Span the gap between two gantry columns with a beam that carries a parts loader; 24 a year. Use the beam's axis and mid-length as datum.

The columns are 76.2 mm square tubes with their inner faces 500 mm apart. Along one side of the beam lies a slide bed 57 mm wide, held by M5 screws 22 mm above and below the axis, at -105 and +175 mm. The bed runs on past the beam's end and across the column's face. On top, a cable chain 36 mm wide lies in a tray that also runs on over a column's cap, level with the beam. The tray takes an M4 screw at -228 mm. The chain's end takes two, at +152 mm and 9 mm to each side.

Bins pass with their rims 196 mm below the axis. Allow 10 kg for the loader's moving parts; their overhang twists the beam with 15 N m.

Bed and tray both run on over the columns, so the beam's side and top must be flush with them. I take the same 76.2 mm square S235 tube with a 2.3 mm wall, sawn square to 500 mm and welded between the columns. Its flat face is 67 mm high, enough for the 57 mm bed, and its underside stays 158 mm above the bins.

Strength is no issue. The twist gives 15,000 / (2 x 73.9² x 2.3) = 0.6 MPa, and 98 N at mid-span about 0.8 MPa in bending.

The wall would hold fewer than three turns of an M5 thread, and nobody can reach a nut inside. So the four bed screws and the three M4 screws on top go into blind rivet nuts. Their holes are countersunk, which sets the nuts flush and lets bed and tray lie flat.

The model, in build123d:

```python
"""Portal beam."""

from build123d import *

INCH = 25.4
TUBE_WALL, TUBE_R = 2.3, 4.5
RIVET_NUT = {4: 6, 5: 7}
RIVET_NUT_HEAD = 0.8
PORTAL_TUBE = 3 * INCH
PORTAL_Y = 288
BEAM_Y = PORTAL_Y - PORTAL_TUBE / 2
BED_FIX = 22
TRAVERSE = dict(stroke=340, pose=190, start=-125, rail_holes=(-10, 110, 230, 350), fix=(20, 300))
CHAIN_PITCH = 20
CHAIN_FIX = 20
LYING_CHAIN = dict(width=36, bent=5, fixed=13, moving=10)  # hinges in the bend; links in each run
LYING_BEND = -128
LYING_FIXED_Y, LYING_MOVING_Y = (LYING_BEND + LYING_CHAIN[run] * CHAIN_PITCH + CHAIN_FIX for run in ("fixed", "moving"))
TRAY_FIX = (-PORTAL_Y, -PORTAL_Y + 60)
ADD, CUT = Mode.ADD, Mode.SUBTRACT
X, Y, Z = Vector(1, 0, 0), Vector(0, 1, 0), Vector(0, 0, 1)
WAYS = {"x": X, "y": Y, "z": Z}


def across(axis, at):
    return Plane(WAYS[axis] * at, x_dir=Y if axis == "x" else X, z_dir=-Y if axis == "y" else WAYS[axis])


def about(half, middle=0):
    return (middle - half, middle + half)


def rect(us, vs, r=0):
    return [(us[0], vs[0], r), (us[1], vs[0], r), (us[1], vs[1], r), (us[0], vs[1], r)]


def grid(us, vs):
    return [(u, v) for u in us for v in vs]


def facing(point, way, x_dir=None):
    """A place whose z axis points along way."""
    return Location(Plane(point, x_dir=x_dir, z_dir=way))


def outline(plane, corners):
    """A sketch through corners (u, v) or (u, v, radius)."""
    with BuildSketch(plane) as sketch:
        Polygon(*[c[:2] for c in corners], align=None)
        for u, v, r in (c for c in corners if c[2:] and c[2]):
            fillet(sketch.vertices().sort_by_distance((u, v, 0))[0], r)
    return sketch.sketch


def prism(axis, span, corners, mode=ADD):
    extrude(outline(across(axis, min(span)), corners), abs(span[1] - span[0]), dir=WAYS[axis], mode=mode)


def turned(corners, axis="z", mode=ADD):
    """A revolve of corners (radius, place along the axis)."""
    plane = {"z": Plane.XZ, "y": Plane.XY, "x": Plane.YX}[axis]
    revolve(outline(plane, corners), Axis((0, 0, 0), WAYS[axis]), mode=mode)


def tube(axis, span, us, vs):
    prism(axis, span, rect(us, vs, TUBE_R))
    prism(axis, span, rect((us[0] + TUBE_WALL, us[1] - TUBE_WALL), (vs[0] + TUBE_WALL, vs[1] - TUBE_WALL), TUBE_R - TUBE_WALL), CUT)


def sunk(corners, points, way):
    """Cuts a hole of revolution, (radius, depth), into a face that looks along way."""
    with BuildPart() as cutter:
        turned([(0, 0), *[(r, -depth) for r, depth in corners]])
    with Locations(*[facing(p, way) for p in points]):
        add(cutter.part, mode=CUT)


def rivet_nut_holes(d, points, way):
    r = RIVET_NUT[d] / 2
    sunk([(r + RIVET_NUT_HEAD, 0), (r, RIVET_NUT_HEAD), (r, TUBE_WALL), (0, TUBE_WALL)], points, way)


def level(z, points):
    return [(x, y, z) for x, y in points]


def wall_x(x, points):
    return [(x, y, z) for y, z in points]


def chain_screws(chain):
    return about(chain["width"] / 2 - 9)


half = PORTAL_TUBE / 2
with BuildPart() as part:
    tube("y", about(BEAM_Y), about(half), about(half))
    rivet_nut_holes(5, wall_x(half, grid([TRAVERSE["start"] + x for x in TRAVERSE["fix"]], about(BED_FIX))), X)
    rivet_nut_holes(4, level(half, [(0, TRAY_FIX[1]), *grid(chain_screws(LYING_CHAIN), [LYING_FIXED_Y])]), Z)

result = part.part
```
